Two antenna lifts run up the back of our robot. If the lower one gets too far ahead, it could crush a hand against the upper one. We want a solid stop between the lower carriage and the mast beside it, 150 a year.

Datum: the carriage plate's rear face, the mast's side face, and the level at which contact must happen. A rubber buffer, Ø14 and 9 long, sticks out of the mast's side toward the carriage. Its axis is 10 behind the plate's rear face, and its underside comes down to the contact level. The plate is 6.35 thick. It begins 28 from the mast, is free for fixing from there to 100, and its top edge is 1 below contact level. Screw heads stand on it from 29 below that level downward. The plate's front face runs close to a rail block.

The lift can push up with 382 N.

The finger has to bridge 28 mm of air and catch a buffer that begins 3 behind the plate's face. Thickness settles the stock: 12.7 plate covers 9.7 of the buffer's width, while 6.35 would catch only 3.35.

It is a plain bar of 6061, laser-cut to 90 × 22. Its end stops 2 from the mast and so lies under 7 of the buffer's 9. At 22 high it fits over the screw heads.

Two M5 threads, 44 apart, hold it. The screws come through the plate from the front with sunk heads, which keeps that face clear for the rail block. At 382 N the nearer screw carries about 660 N. The bar bends most at that screw's hole: 382 N × 32.5 mm = 12.4 N·m, or 12 MPa. It needs no ribs or bends.

CAD program (build123d, mm):

```python
"""Stop finger. Reaches from the lower carriage under a buffer on the mast, so that the two modules can't come nearer than a hand's gap.

The carriage plate's rear face is x = 0, and x points to the rear. The mast's side face is at y = 20, and contact level is z = 375.
"""

from build123d import *

BAR = 12.7
STOP_FINGER_Y, STOP_FINGER_Z, STOP_FINGER_SCREWS = (-72, 18), (353, 375), (-62, -18)
FINGER_SCREWS = [(y, sum(STOP_FINGER_Z) / 2) for y in STOP_FINGER_SCREWS]

with BuildPart() as finger:
    with BuildSketch(Plane.YZ):
        with Locations((sum(STOP_FINGER_Y) / 2, sum(STOP_FINGER_Z) / 2)):
            Rectangle(STOP_FINGER_Y[1] - STOP_FINGER_Y[0], STOP_FINGER_Z[1] - STOP_FINGER_Z[0])
        with Locations(FINGER_SCREWS):
            Circle(2.5, mode=Mode.SUBTRACT)
    extrude(amount=BAR)

result = finger.part
```
